Shaft of a ball screw for a CNC router axis; it turns and drives a ball nut along. Positions are from the drive end face.

- Coupling: 10 mm bore, grips 0 to 15 mm.
- Fixed support: 12 mm bearings against a shoulder at 54 mm; M12 x 1 lock nut from 15 to 29 mm.
- Floating support: 10 mm bearing, 8 mm wide, against a shoulder at 489 mm, held by a DIN 471 circlip. The shaft ends at 500 mm.
- Balls: 3.175 mm, on a 16.2 mm circle, lead 5 mm, right hand, touching at 45 degrees. Returning balls pass over the shaft with their undersides at 8.21 mm radius.
- Nut travel: as much as possible between the shoulders.
- Load: 2 kN thrust, 10 kN shock, 2 N m, 3,000 rpm.
- Greased; some fine dust.
- 20,000 a year.

The balls need a hard track, while the thread and journals are better soft and tough. I choose 100Cr6 bar, turned, with only the track induction hardened and the journals ground afterwards.

The outside is 16 mm, so returning balls clear the crest by 0.21 mm. The groove is a gothic arch of 1.7 mm radius, slightly larger than the ball's 1.59 mm, with crests rounded at 0.7 mm. Its root is 12.96 mm across, above both journals, so it can run out at each shoulder and the whole 435 mm is track.

Undercuts 2 mm long and 0.2 mm deep let the grinding wheel finish each journal right up to its shoulder. The circlip groove is 1.15 mm wide and starts 8 mm from its shoulder, right behind the bearing. Centre holes in both ends carry the shaft for turning and grinding. In the pull direction the thread's core, 91 mm², sees 110 MPa at 10 kN.

CAD program (build123d, mm):

```python
"""Screw shaft."""

from math import acos, asin, cos, degrees, hypot, pi, radians, sin, tan
from build123d import *

SHAFT_D, LEAD = 16, 5
BALL_D, PITCH_D, BORE_D = 3.175, 16.2, 17  # ball, circle of the balls' centres and the nut's bore
ARCH_R, CONTACT, AXIAL_PLAY = 1.7, 45, 0.02  # the contact angle holds with the play taken up
SHAFT_SIDE, NUT_SIDE = -1, 1
CREST_R = {SHAFT_SIDE: 0.7, NUT_SIDE: 0.2}
RUN_OUT = 0.02  # of the crest's rounding, beyond the land
PITCH_R = PITCH_D / 2
LAND_GAP = {SHAFT_SIDE: PITCH_R - SHAFT_D / 2, NUT_SIDE: BORE_D / 2 - PITCH_R}
ARCH_SHIFT_R = (ARCH_R - BALL_D / 2) * cos(radians(CONTACT))
ARCH_SHIFT_Z = (ARCH_R - BALL_D / 2) * sin(radians(CONTACT)) - AXIAL_PLAY / 4
SKEW = hypot(1, LEAD / (pi * PITCH_D))  # the arch lies square to the helix, so it is wider along the axis
APEX_ANGLE = degrees(asin(ARCH_SHIFT_Z / ARCH_R))
CREST_ANGLE = {side: degrees(acos((ARCH_SHIFT_R + LAND_GAP[side] - RUN_OUT + r) / (ARCH_R + r)))  # where the arch ends
               for side, r in CREST_R.items()}
LENGTH = 500
STUB_D, STUB_L = 10, 15  # for a clamping coupling
FIXED_D, FIXED_L = 12, 39  # BK12 support, 7001 bearing pair
LOCK_PITCH = 1
FLOAT_D, FLOAT_L = 10, 11  # BF12 support, 6000 bearing
CLIP_D, CLIP_W, CLIP_AT = 9.6, 1.15, 8  # DIN 471 circlip 10
CHAMFER = 0.5
UNDERCUT_L, UNDERCUT_DEPTH, UNDERCUT_R, UNDERCUT_ANGLE = 2, 0.2, 0.4, 15  # DIN 509 E at both bearing shoulders
UNDERCUT_FLAT = UNDERCUT_L - UNDERCUT_DEPTH / tan(radians(UNDERCUT_ANGLE))
CENTRE_D, CENTRE_ANGLE, PILOT_D, PILOT_L = 3.35, 60, 1.6, 4  # DIN 332 A centre holes
TRACK_FROM, TRACK_TO = STUB_L + FIXED_L, LENGTH - FLOAT_L
NUT_AT = 250
FIRST_SLOT = 16.75
GROOVE_AT = (FIRST_SLOT - LEAD / 2) % LEAD  # where the nut's groove crosses +x


def flank(side, angle, radius=ARCH_R):
    """(r, z) on the arch's upper flank, at an angle from the groove's bottom."""
    return PITCH_R + side * (radius * cos(radians(angle)) - ARCH_SHIFT_R), (radius * sin(radians(angle)) - ARCH_SHIFT_Z) * SKEW


def crest(side, angle):
    """(r, z) on the rounding above that flank, at an angle from the land."""
    r, z = flank(side, CREST_ANGLE[side], ARCH_R + CREST_R[side])
    return r - side * CREST_R[side] * cos(radians(angle)), z - CREST_R[side] * sin(radians(angle)) * SKEW


def groove_turn(side, inset=0):
    """One turn of the ball groove, moved toward the axis by inset."""
    shoulder, edge = flank(side, CREST_ANGLE[side]), crest(side, 0)
    with BuildPart() as turn:
        with BuildSketch(Plane.XZ.shift_origin((-inset, 0, 0))):
            with BuildLine():
                ThreePointArc(flank(side, APEX_ANGLE), flank(side, CONTACT), shoulder)
                ThreePointArc(shoulder, crest(side, CONTACT), edge)
                Polyline(edge, (PITCH_R, edge[1]), (PITCH_R, 0))
                mirror(about=Plane.XZ)
            make_face()
        sweep(path=Helix(LEAD, LEAD, PITCH_R, mode=Mode.PRIVATE), is_frenet=True)
    return turn.part


turn = groove_turn(SHAFT_SIDE)
steps = [(STUB_D, 0, STUB_L), (FIXED_D, STUB_L, TRACK_FROM), (SHAFT_D, TRACK_FROM, TRACK_TO), (FLOAT_D, TRACK_TO, LENGTH)]
corners = [(STUB_D / 2, 0), (SHAFT_D / 2, TRACK_FROM), (SHAFT_D / 2, TRACK_TO), (FLOAT_D / 2, LENGTH)]
with BuildPart() as shaft:
    with BuildSketch(Plane.XZ) as outline:
        for d, start, end in steps:
            with Locations((0, start)):
                Rectangle(d / 2, end - start, align=Align.MIN)
        chamfer([v for v in outline.vertices() if (round(v.X), round(v.Y)) in corners], CHAMFER)
        Polygon((STUB_D / 2, STUB_L), (FIXED_D / 2, STUB_L), (FIXED_D / 2, STUB_L + LOCK_PITCH), align=None, mode=Mode.SUBTRACT)
        for r, z, way in ((FIXED_D / 2, TRACK_FROM, -1), (FLOAT_D / 2, TRACK_TO, 1)):
            root = r - UNDERCUT_DEPTH
            Polygon((r, z), (root, z), (root, z + way * UNDERCUT_FLAT), (r, z + way * UNDERCUT_L), align=None, mode=Mode.SUBTRACT)
            fillet(outline.vertices().sort_by_distance((root, z))[0], UNDERCUT_R)
        with Locations((CLIP_D / 2, TRACK_TO + CLIP_AT)):
            Rectangle(FLOAT_D, CLIP_W, align=Align.MIN, mode=Mode.SUBTRACT)
    revolve(axis=Axis.Z)
    with Locations(Rot(X=180), Pos(0, 0, LENGTH)):
        CounterSinkHole(PILOT_D / 2, CENTRE_D / 2, PILOT_L, CENTRE_ANGLE)
    starts = [(0, 0, (NUT_AT + GROOVE_AT) % LEAD + LEAD * k) for k in range(TRACK_FROM // LEAD - 2, LENGTH // LEAD - 1)]
    for every_other in (starts[0::2], starts[1::2]):
        with Locations(every_other):
            add(turn, mode=Mode.SUBTRACT)

result = shaft.part
```
